- Flange round the open side of a laser module's cover, by which it is screwed to the module's base and sealed. 80 a year.
- Datum: the middle of the base, which is flat and 230 mm wide.
- Cover: aluminium sheet, 200 × 330 mm outside. Its long walls are 2 mm thick, its ends 2 and 4 mm.
- Six M5 cap screws, heads 8.5 mm across, go into the base at x = ±108 and y = −150, 0 and 150.
- The cover is lowered over aligned optics that reach 96 mm to the side and 160 mm toward one end.
- A foam gasket lies between flange and base, squeezed from 3 to 2 mm.
- Dust, hose water and stray light must stay out or in.

The opening is squeezed from two sides. It must pass optics that reach 96 and 160 mm from the middle, yet the flange should lie under walls that begin at 98 mm. I make it 194 × 324 mm, which clears the optics by 1 mm at the sides and 2 mm at the end. That is tight, so the cover has to be lowered straight.

The outside is 230 × 360 mm, as wide as the base, which gives an 18 mm band all round. The screws' 5.5 mm holes lie outside the cover, and the heads keep nearly 4 mm from its walls for the weld.

It is cut by laser from 4 mm 5052, which welds to the aluminium cover. The short sides have no screws of their own; the cover's ends stand on them and stiffen them.

CAD program (build123d, mm):

```python
"""Module rim."""

import math
from build123d import *

def grid(us, vs):
    return [(u, v) for u in us for v in vs]


def corners(u0, u1, v0, v1):
    return [(u0, v0), (u1, v0), (u1, v1), (u0, v1)]


def centred(wide, long):
    return -wide / 2, wide / 2, -long / 2, long / 2


def grown(box, by):
    return box[0] - by, box[1] + by, box[2] - by, box[3] + by


CLEAR = {3: 3.4, 4: 4.5, 5: 5.5, 6: 6.6, 8: 9, 10: 11, 12: 13.5, 16: 17.5}  # ISO 273, medium
BASE = (Align.CENTER, Align.CENTER, Align.MIN)
BOX_RIM_T = 4
MODULE_RIM = (230, 360)
MODULE_SCREWS = grid([-108], [-150, 0, 150]) + grid([108], [-150, 0, 150])


def outline(points, radius=0, plane=Plane.XY):
    """The sketch of a polygon; a corner's third number is a radius of its own."""
    if sum(p[0] * q[1] - q[0] * p[1] for p, q in zip(points, [*points[1:], points[0]])) < 0:
        points = points[::-1]
    radii = [p[2] if len(p) > 2 else radius for p in points]
    with BuildSketch(plane) as sketch:
        Polygon(*[p[:2] for p in points], align=None)
        for r in sorted(set(radii) - {0}):
            fillet([v for v in sketch.vertices() if any(q == r and math.dist(p[:2], (v.X, v.Y)) < 1e-5 for p, q in zip(points, radii))], r)
    return sketch.sketch


def slab(points, thick, radius=0, plane=Plane.XY, mode=Mode.ADD):
    extrude(outline(points, radius, plane), amount=thick, dir=plane.z_dir, mode=mode)


def block(x0, x1, y0, y1, z0, z1, radius=0, mode=Mode.ADD):
    slab(corners(x0, x1, y0, y1), z1 - z0, radius, Plane.XY.offset(z0), mode)


def bosses(diameter, spots, start, end, plane=Plane.XY, mode=Mode.ADD):
    with Locations(*[Location(plane) * Pos(u, v, min(start, end)) for u, v in spots]):
        Cylinder(diameter / 2, abs(end - start), align=BASE, mode=mode)


def holes(diameter, spots, start=-1, end=30, plane=Plane.XY):
    bosses(diameter, spots, start, end, plane, Mode.SUBTRACT)


outer = centred(*MODULE_RIM)
wide = 18
thick = BOX_RIM_T
radius = 3
hole = CLEAR[5]
spots = MODULE_SCREWS
inner_radius = None

with BuildPart() as frame:
    block(*outer, 0, thick, radius)
    if wide:
        block(*grown(outer, -wide), 0, thick, inner_radius or radius, Mode.SUBTRACT)
    if spots:
        holes(hole, spots)

result = frame.part
```
